A motor shaft steps from 12 down to 9.98 mm, and that shoulder is the datum. A flangeless belt wheel, 17 mm wide and 18.3 mm over its teeth, starts 4 mm beyond it. This part fills the space between and stops the 15 mm wide belt from walking off the wheel on the motor's side. The back of the belt runs at 20.3 mm diameter. A fixed plate reaches 0.9 mm past the datum, with its edge 14 mm from the axis. One M4 screw in the shaft's end clamps wheel and part against the shoulder. The motor turns at up to 1,500 rpm, and 400 are built a year.

Two radii bound the outside: the belt's back at 10.2 mm and the plate's edge at 14 mm. At 24 mm diameter the rim stands 1.8 mm above the belt and keeps 2 mm from the plate.

The length is the 4 mm between shoulder and wheel. The step in the shaft is only 1 mm high, so the bore is kept close, at 10.05 mm, with a lead-in of just 0.3 mm. More would eat up the face that rests on the shoulder.

The belt's edge will touch the rim now and then. The outer corners are broken by 0.5 mm, and tumbling rounds them further so that they don't cut the belt. The ring is turned from free-cutting steel bar, bored, parted off and blackened.

The model, in build123d:

```python
"""Pulley collar."""

from build123d import *

EDGE = 0.5
SMALL_BORE = 10
COLLAR_D = 24
COLLAR_L = 4


def half_section(outside, inside=None):
    """A round piece's section from its outside and its bore, each as (diameter, z) with z rising."""
    inside = inside or [(0, outside[0][1]), (0, outside[-1][1])]
    with BuildSketch(Plane.XZ, mode=Mode.PRIVATE) as section:
        Polygon(*[(d / 2, z) for d, z in outside + inside[::-1]], align=None)
    return section.sketch


def barrel_shape(d, length, lead=EDGE):
    """A diameter with a lead-in at each end; a negative lead-in for a bore."""
    return [(d - 2 * lead, 0), (d, abs(lead)), (d, length - abs(lead)), (d - 2 * lead, length)]


COLLAR = barrel_shape(COLLAR_D, COLLAR_L), barrel_shape(SMALL_BORE + 0.05, COLLAR_L, -0.3)

with BuildPart() as collar:
    revolve(half_section(*COLLAR), Axis.Z)

result = collar.part
```
